- One sliding part swings all six legs of a toy bug.
- Datum: x from the toy's middle plane, y rearward from the crank's centre line, z up from the rest posts. Positions are at mid-travel.
- Crank: axis at (20, 0), 1.6 mm throw, 3 mm pin from above. Travel ±1.6 mm in x.
- Guide posts: 4.4 mm, at (±19, −9.5).
- Posts passing through: 9.2 mm at (0, 0), 4.5 mm at (−10.5, 0).
- Leg forks need pins at (±38.2, −18.7), (±37.0, 26.8) and (±41.2, 34.5). Their slots are 2.56 mm wide or more, with tops at z = −2.3.
- A gear case covers x = −32 to 35 from z = 2.1 up.
- Rest posts: round the feet of the guide posts, and at (±17, 5.7).
- To be cleared: a 4.4 mm post at (6.5, 10), side walls at x = ±47, and the leg screws' heads, which reach z = −0.35 at (±39.6, −12.7), (±37.7, 17) and (±39.3, 45.2).
- Any leg may be forced 0.75 mm past the travel's end while the slider stands at the other end. No pin may then see over 8 N.
- 60,000 a year.

The worst case sets the design: a pin must give 1.6 + 1.6 + 0.75 = 3.95 mm under 8 N, so it needs less than 2 N/mm. A rigid plate cannot do that, so each pin stands at the end of its own tapered finger. I estimate 1.5 to 1.9 N/mm, to be tested.

Acetal suits both the springs and the sliding faces. At 8 N the middle finger, 4.5 mm high and 2 mm thick at its root, sees 8 × 18.5 / (4.5 × 2² / 6) = 49 MPa, below a yield of about 65 MPa.

The fingers rise outside the gear case. Under it the plate is only 1.8 mm thick. The rear finger passes outside the middle one.

The slots on the guide posts have about 0.1 mm of play. They are long enough for the slider to reach the legs' stops, which lets all six pins drop in together. The pins are 2.45 mm with pointed ends. A cross slot takes the crank pin.

The part in CadQuery (millimetres):

```python
"""Leg slider. Drawn at the middle of its travel. Each pin has a springy finger of its own, so that any leg can be forced on to its stop, whatever holds
the others, with 8 N at most on its pin. With each leg turned to its stop and the slider at that end of its slots, all six pins drop in.
Here y counts from the toy's middle and z from the floor: the brief's datum lies at (0, -17, 32.1)."""

import math
import cadquery as cq

BOSS = 4.4
HIPS = {"front": ((39.6, -29.7), -13.5, -6), "middle": ((37.7, 0), 4.3, 9.8), "rear": ((39.3, 28.2), 10.3, -10.7)}
ROOT_Z = 23.4
HUB_H = 6.4
FORK_PIN = 2.5
FORK_TIP_T = 2
MODULE = 0.5
Z_PINION = 10
Z_OUTPUT = 32
Z_CRANK = 48
DRIVE_Y = -17
CAGE_AT = (0, DRIVE_Y)
MIDDLE_AT = (-MODULE * (Z_OUTPUT + Z_PINION) / 2, DRIVE_Y)
CRANK_AT = (MODULE * (Z_OUTPUT + Z_CRANK) / 2, DRIVE_Y)
CASE_MOUNTS = [(-19, -26.5), (6.5, -7)]
GUIDES = [(s * CASE_MOUNTS[0][0], CASE_MOUNTS[0][1]) for s in (1, -1)]
BEARING_D = 9.2
THROW = 1.6
CRANK_PIN = 3
SLIDER_Z, SLIDER_T, SLIDE_PLAY = 32.2, 1.8, 0.15
SLIDER_PLATE, SLIDER_ARM = (26.5, -31.3, -9.6), (33.5, -15.5, -10.5)  # half width, front and rear edge; where an arm is narrow, its front and rear edge
OVERTRAVEL = {"front": 0.75, "middle": 0.55, "rear": 0.55}  # a pin's way on to its leg's stop; neighbouring feet pass each other there
FINGER_H, FINGER_PAD, FINGER_POINT, FINGER_FLARE, FINGER_OUT, REAR_FINGER_X = 4.5, 2.8, 0.9, 0.45, 0.4, 43.3
FINGER_T = {"front": (2.1, 1.4), "middle": (2, 1.3), "rear": (2.6, 1.7)}  # at root and tip: each gives with 1.5 to 1.9 N/mm


def tan(angle):
    return math.tan(math.radians(angle))


def peg(at, z0, z1, d, draft):
    """A drafted cylinder from z0 to its far end z1, where it is d across."""
    length = abs(z1 - z0)
    return cq.Solid.makeCone(d / 2 + length * tan(draft), d / 2, length, cq.Vector(*at, z0), cq.Vector(0, 0, math.copysign(1, z1 - z0)))


def pointed(at, z0, z1, d, lead, draft=0.5):
    """A peg whose far end is chamfered, so that it finds its hole."""
    neck = z1 - math.copysign(lead, z1 - z0)
    return cq.Workplane(obj=peg(at, z0, neck, d, draft)).union(peg(at, neck, z1, d - 2 * lead, 45))


def faceted(*outlines):
    """A body with straight edges from each flat outline of points to the next."""
    return cq.Solid.makeLoft([cq.Wire.makePolygon([cq.Vector(*p) for p in points], close=True) for points in outlines], True)


def grown(points, by):
    """A polygon, counter-clockwise, with each side moved outward."""
    corners = []
    for a, b, c in zip(points[-1:] + points, points, points[1:] + points[:1]):
        m, n = (cq.Vector(q[1] - p[1], p[0] - q[0]).normalized() for p, q in ((a, b), (b, c)))
        shift = (m + n) * (by / (1 + m.dot(n)))
        corners.append((b[0] + shift.x, b[1] + shift.y))
    return corners


def slider_pin(pair):
    """The slider's pin for the leg on the right. Pins before and behind the pivots make two tripods."""
    (x, y), middle, lever = HIPS[pair]
    return x - lever * tan(middle), y + lever


def finger_root(pair):
    """Where a right finger leaves the slider's arm: a little outside its pin, clear of the gearbox."""
    x, y = slider_pin(pair)
    return REAR_FINGER_X if pair == "rear" else x + FINGER_OUT, SLIDER_ARM[1 + (y > DRIVE_Y)]


def right_fingers():
    """Three tapered blades that stand on the slider's right arm, each with a pad over its pointed pin. The rear one passes outside the middle one."""
    def edge(pair, s):
        (x, y), (root_t, tip_t), end = finger_root(pair), FINGER_T[pair], slider_pin(pair)[1]
        return [(x + s * (root_t / 2 + FINGER_FLARE), y), (x + s * root_t / 2, y + math.copysign(4 * FINGER_FLARE, end - y)), (x + s * tip_t / 2, end)]

    (x, y), outer, inner = slider_pin("rear"), edge("rear", 1), edge("rear", -1)
    outlines = (edge("front", -1) + edge("front", 1)[::-1] + edge("middle", 1) + edge("middle", -1)[::-1],
                [(outer[1][0], SLIDER_ARM[1]), outer[1], (outer[2][0], y + 1), (x, y + 1), (x, y - 1), (inner[2][0], y - 1), inner[1], inner[0], (inner[0][0], SLIDER_ARM[1])])
    blades = [faceted(*[[(*p, SLIDER_Z + up) for p in grown(points, -up * tan(0.55))] for up in (0, FINGER_H)]) for points in outlines]
    fingers = cq.Workplane(obj=blades[0]).union(blades[1])
    for at in (slider_pin(pair) for pair in HIPS):
        fingers = fingers.union(peg(at, SLIDER_Z, SLIDER_Z + FINGER_H, FINGER_PAD, 0.55))
        fingers = fingers.union(pointed(at, SLIDER_Z, ROOT_Z + HUB_H - FORK_TIP_T - 0.3 - FINGER_POINT, FORK_PIN - 0.05, FINGER_POINT))
    return fingers


(half, front, rear), (narrow, arm_front, arm_rear), way = SLIDER_PLATE, SLIDER_ARM, 2 * (THROW + max(OVERTRAVEL.values()))
end = REAR_FINGER_X + FINGER_T["rear"][0] / 2
side = [(half, front), (half, DRIVE_Y - 5), (narrow, arm_front), (end, arm_front), (end, arm_rear), (narrow, arm_rear), (half, rear)]
yoke_w = CRANK_PIN + SLIDE_PLAY
yoke_l = 2 * THROW + 0.8 + yoke_w

slider = (
    cq.Workplane("XY", origin=(0, 0, SLIDER_Z))
    .polyline(side + [(-x, y) for x, y in side[::-1]]).close()
    .extrude(SLIDER_T)
    .edges("|Z").edges("<Y").fillet(3)
    .pushPoints(GUIDES).slot2D(way + BOSS + SLIDE_PLAY, BOSS + SLIDE_PLAY).cutBlind(SLIDER_T)
    .pushPoints([CAGE_AT]).slot2D(way + BEARING_D + 0.6, BEARING_D + 0.6).cutBlind(SLIDER_T)
    .pushPoints([(MIDDLE_AT[0] + 1, DRIVE_Y)]).slot2D(way + 2 + BOSS + 1, BOSS + 1).cutBlind(SLIDER_T)
)

# the crank's yoke, and its lead-in
for up, taper in ((0, 0), (SLIDER_T - 0.5, -40)):
    yoke = cq.Workplane("XY", origin=(*CRANK_AT, SLIDER_Z + up)).slot2D(yoke_l, yoke_w, 90).extrude(SLIDER_T - up, taper=taper)
    slider = slider.cut(yoke)

fingers = right_fingers()
result = slider.union(fingers).union(fingers.mirror("YZ"))
```
